I need the bare outline and holes of the controller board for a classroom robot car; the circuit is being laid out separately. 5,000 a year.

Pupils connect it with crocodile clips: jaws 1.8 mm wide at the tip and 3.6 mm at the pivot, in soft boots 9.2 mm wide. Each side, from the front, needs plus, minus, two signals and a motor pair. Older pupils may solder thin wires instead.

The board is stuck along its middle to tape 12 mm wide and 44 mm long, which lifts it 2 mm off the chassis. A USB Micro-B socket sits at the middle of the front edge and takes a 35 N push toward the rear. Up to 50 mm of length is free. Boards arrive in panels, joined by tabs that are snapped off.

FR4, 1.6 mm thick, is stiff enough for jaws to bite on, and the board house routes the outline with the panel. The board is 31 by 46 mm.

Six pads a side are grouped in pairs, 7 mm apart within a pair and 7.8 mm between pairs. The boots are wider than that, so the clips must fan out a little; spacing for parallel boots would take over 50 mm of length.

Each pad has a 3.6 mm hole, 4.5 mm from the edge, for the teeth to drop into. In front of it the edge is notched 0.8 mm deep, 5.4 mm wide at the mouth and 3.8 mm at the bottom, which shows where a clip goes. The jaws close above and below the board, so it is the teeth in the hole, not the notch, that stop them sliding along to the next pad. The two rows of holes are 22 mm apart, so the tape lies between them.

A 0.8 mm hole beside each pad takes a soldered wire. The panel tabs are on the rear edge, away from the USB socket, and may leave stubs of 1.2 mm.

The part in CadQuery (millimetres):

```python
"""Controller board."""

from math import hypot
import cadquery as cq

PCB_T, PCB_R = 1.6, 2
PAD_HOLE, PAD_EDGE, NOTCH_W, NOTCH_DEPTH, NOTCH_R = 3.6, 4.5, 4.6, 0.8, 0.6
WIRE_HOLE, WIRE_HOLE_IN, WIRE_HOLE_ASIDE = 0.8, 3, 1.3  # a small hole for soldered wires beside each pad
CRUMBLE_W = 31
CRUMBLE_L = 46
STUB_X, STUB_W, STUB_L = 8, 3.5, 1.2  # what is left of the tabs that held the board in its panel
PAIR_PITCH, PAD_PITCH = 14.8, 7
CRUMBLE_PAD_X = CRUMBLE_W / 2 - PAD_EDGE
CRUMBLE_PADS = [k * PAIR_PITCH + way * PAD_PITCH / 2 for k in (-1, 0, 1) for way in (-1, 1)]  # plus, minus, two signals, motor plus, motor minus


def plate(points, thickness):
    """A plate with a closed outline through (x, y) or (x, y, corner radius)."""
    body = cq.Workplane("XY").polyline([p[:2] for p in points]).close().extrude(thickness)
    for radius in sorted({p[2] for p in points if len(p) == 3}):
        corners = [p[:2] for p in points if p[2:] == (radius,)]
        body = (
            body.edges("|Z")
            .filter(lambda e: any(hypot(e.Center().x - x, e.Center().y - y) < 1e-3 for x, y in corners))
            .fillet(radius)
        )
    return body


def both_sides(half):
    return half + [(-p[0], *p[1:]) for p in reversed(half)]


def notched_edge(x, pads):
    """The corners of a board's edge at x, set back at each pad to show where a clip goes."""
    inner, outer = NOTCH_W / 2 - NOTCH_DEPTH / 2, NOTCH_W / 2 + NOTCH_DEPTH / 2
    return [p for y in pads for p in ((x, y - outer, NOTCH_R), (x - NOTCH_DEPTH, y - inner, NOTCH_R),
                                      (x - NOTCH_DEPTH, y + inner, NOTCH_R), (x, y + outer, NOTCH_R))]


def wire_holes(x, pads):
    """The small holes of pairs of pads, which lean toward each other."""
    return [(x - WIRE_HOLE_IN * (1 if x > 0 else -1), y + WIRE_HOLE_ASIDE * (-1) ** k) for k, y in enumerate(pads)]


def controller_corners():
    x, y = CRUMBLE_W / 2, CRUMBLE_L / 2
    outer, inner = STUB_X + STUB_W / 2, STUB_X - STUB_W / 2
    stub = [(outer, y, NOTCH_R), (outer, y + STUB_L), (inner, y + STUB_L), (inner, y, NOTCH_R)]
    return both_sides([(x, -y, PCB_R * 0.75), *notched_edge(x, CRUMBLE_PADS), (x, y, PCB_R * 0.75), *stub])


board = (
    plate(controller_corners(), PCB_T)
    .faces(">Z")
    .workplane(origin=(0, 0, 0))
    .pushPoints([(side * CRUMBLE_PAD_X, y) for side in (1, -1) for y in CRUMBLE_PADS])
    .hole(PAD_HOLE)
    .pushPoints([p for side in (1, -1) for p in wire_holes(side * CRUMBLE_PAD_X, CRUMBLE_PADS)])
    .hole(WIRE_HOLE)
)

result = board
```
